Needed: the piece that joins a suction stem to a robot's tool face, 1,500 a year.

Robot side, from the tool face: a Ø40 rim that centres tools, four M5 threads on Ø31.5 at 45°, 7 mm deep, and a hole for a 5 mm pin at 0° on that circle. The gear housing begins 10 mm behind the face.

Stem side: an M12 stud, 18 mm long, on the same axis, with a Ø21 shoulder that must seat on a flat.

The stem carries up to 1 kg of goods. In the fastest swing this pulls sideways with 40 N, 135 mm ahead of the tool face. Mass counts against the payload. Bags and cartons brush past, so avoid edges they could hang on.

The moment is modest, 40 N × 135 mm = 5.4 Nm, so aluminium 6061-T6 serves and saves payload. The part is turned, drilled and tapped, then painted. The skirt's bore, the face inside it, the screw seats, the pin hole, the M12 thread and the stem's seat are masked: the bore is only 0.03 mm wider than the 40 mm rim, and a coat of paint would close it.

Its height comes from the stud: 18 mm of thread plus 2 mm to spare, over 2 mm of plain bore, makes 22 mm. From a rim of 54 mm diameter it narrows as a cone to 21 mm, which matches the stem's shoulder, so no step is left there for goods to catch on. The rim is just wide enough to sink the M5 heads: at their outer edge the cone stands 0.9 mm above them. A rim of 68 mm with a straight skirt would leave a ledge 14 mm deep round the tool face, where a bag can hang as the tool draws back. So the skirt's outside tapers at 45° from the rim to 44 mm at its end, and only the skirt's own wall, 2 mm, stands out from the tool face there. The edges of the screw wells and of the pin hole, sharp where they cut the cone, are broken by 0.3 mm before painting; the model draws them sharp.

A 6 mm skirt fits over the tool face's 40 mm rim and centres the adapter, 4 mm short of the gear housing. Four wells of 9.5 mm sink the M5 heads into the cone, down to 4 mm above the face, so an M5x10 screw holds 6 mm of thread. The wells stay just outside the stem's seat. A pressed 5 mm pin sets the angle.

The part in OpenSCAD (millimetres):

```openscad
// Tool adapter.

$fn = 96;

PILOT_PLAY = 0.03;
DOWEL_GRIP = 0.025;
LEAD_IN = 0.5;
FLANGE_D = 40;
FLANGE_PCD = 31.5;
FLANGE_PIN = 5;
FLANGE_HOLES = [45, 135, 225, 315];
FLANGE_PIN_AT = 0;
ADAPTER_D = 54;
ADAPTER_SKIRT = 6;
ADAPTER_TAPER = 5;  // the taper, at 45 degrees, leaves 44 mm at the skirt's end
ADAPTER_RIM = 1;
ADAPTER_LENGTH = 22;
ADAPTER_SEAT = 4;
SCREW_HEAD_D = 9.5;
SCREW_CLEARANCE = 5.5;  // M5
STEM_D = 21;
STEM_M = 12;
STEM_TAP_DRILL = 10.2;
STEM_STUD = 18;
eps = 0.01;

pilot = FLANGE_D + PILOT_PLAY;

module on_flange(angle) {
    rotate([0, 0, angle]) translate([FLANGE_PCD / 2, 0, 0]) children();
}

// A round hole along Z, between two levels.
module bore(d, floor, top) {
    translate([0, 0, floor]) cylinder(d = d, h = top - floor);
}

module body() {
    rotate_extrude() polygon([
        // outside
        [ADAPTER_D / 2 - ADAPTER_TAPER, -ADAPTER_SKIRT],
        [ADAPTER_D / 2, -ADAPTER_SKIRT + ADAPTER_TAPER],
        [ADAPTER_D / 2, ADAPTER_RIM],
        [STEM_D / 2, ADAPTER_LENGTH],
        // inside
        [STEM_TAP_DRILL / 2, ADAPTER_LENGTH],
        [STEM_TAP_DRILL / 2, 0],
        [pilot / 2, 0],
        [pilot / 2, -ADAPTER_SKIRT + LEAD_IN],
        [pilot / 2 + LEAD_IN, -ADAPTER_SKIRT]
    ]);
}

difference() {
    body();

    for (angle = FLANGE_HOLES) on_flange(angle) {
        // screw heads
        bore(SCREW_HEAD_D, ADAPTER_SEAT, ADAPTER_LENGTH + eps);
        // screws
        bore(SCREW_CLEARANCE, -0.5, ADAPTER_SEAT + eps);
    }

    // pin
    on_flange(FLANGE_PIN_AT)
        bore(FLANGE_PIN - DOWEL_GRIP, -0.5, ADAPTER_LENGTH + eps);

    // stem
    bore(STEM_M, ADAPTER_LENGTH - STEM_STUD - 2, ADAPTER_LENGTH + eps);
}
```
